This wall closes one end of a sheet-steel control box with mains inside, and all cables leave through it. Positions are depth from the front and height from the floor, in mm. The box's shell is 1.2 mm sheet, 100 deep and 260 high, its upper front corner cut at 45 degrees from (0, 215) to (45, 260), its bends rounded to 2.4 outside. The front cover is held by M3 screws through this wall at (24, 102) and (24, 198). Inside, the wall carries an 83 x 55 circuit board with M3 fixings 75 x 47 apart, 6.8 off the wall's inner face. Three M12 round sockets, whose plugs are 15 across, and an M12 cable gland must be reached by hand. The volume is 200 a year.

As the shell already has its bends, this wall can stay a flat blank. It is cut by laser from the same 1.2 mm DC01 and welded to the shell on every side but the open front, so it is earthed through the seam. Its corners follow the shell's 2.4 mm radius, which lets the seam be ground flush.

The cables leave low, where they can lie on the bench. The sockets sit at (61, 49), (61, 30) and (41, 30), the gland at (82, 32). The closest sockets are 19 mm apart, which leaves 4 mm between plugs.

The board goes above them, centred at (49.5, 165.5), on standoffs pressed into 4.2 mm holes. The cover's holes are 4 mm for M3 screws, so that the folded cover can find its place. The wall has no spare hole for a later cable. Nothing would fill it, and a thin screwdriver or a wire pushed through it could touch the mains inside.

The part in CadQuery (millimetres):

```python
"""Socket end."""

import cadquery as cq

M12F = dict(d=12, pitch=1, core=11, clear=12.4)
M12G = dict(d=12, pitch=1.5, core=10.5, clear=12.4)  # cable gland


def corners_of(dx, dy):
    return [(-dx / 2, -dy / 2), (dx / 2, -dy / 2), (dx / 2, dy / 2), (-dx / 2, dy / 2)]


def shifted(points, by):
    return [(x + by[0], y + by[1]) for x, y in points]


SHEET, BEND_R = 1.2, 1.2  # sheet thickness and inside bend radius of the box
BOX_W = 100
BOX_H = 260
BOX_SLOPE = 45
BOX_LIP = 8
BOX_OUTLINE = [(0, BOX_H - BOX_SLOPE - BOX_LIP), (0, BOX_H - BOX_SLOPE), (BOX_SLOPE, BOX_H), (BOX_W, BOX_H), (BOX_W, 0), (0, 0)]
COVER_HOLE = 4
COVER_SCREWS = [(24, 102), (24, 198)]
PRESS_HOLE = 4.2  # M3 standoffs
BOARD_AT = (49.5, 165.5)
BOARD_HOLES = corners_of(75, 47)
SOCKETS, GLAND_AT = [(61, 49), (61, 30), (41, 30)], (82, 32)  # GX12: coils, motor, pedal

end = (
    cq.Workplane("XY")
    .polyline(BOX_OUTLINE[1:])
    .close()
    .extrude(SHEET)
    .edges("|Z")
    .filter(lambda e: e.Center().x + e.Center().y > 1)
    .fillet(BEND_R + SHEET)
)
for d, holes in ((COVER_HOLE, COVER_SCREWS), (PRESS_HOLE, shifted(BOARD_HOLES, BOARD_AT)), (M12F["clear"], SOCKETS), (M12G["clear"], [GLAND_AT])):
    end = end.faces(">Z").workplane(origin=(0, 0, 0)).pushPoints(holes).hole(d)

result = end
```
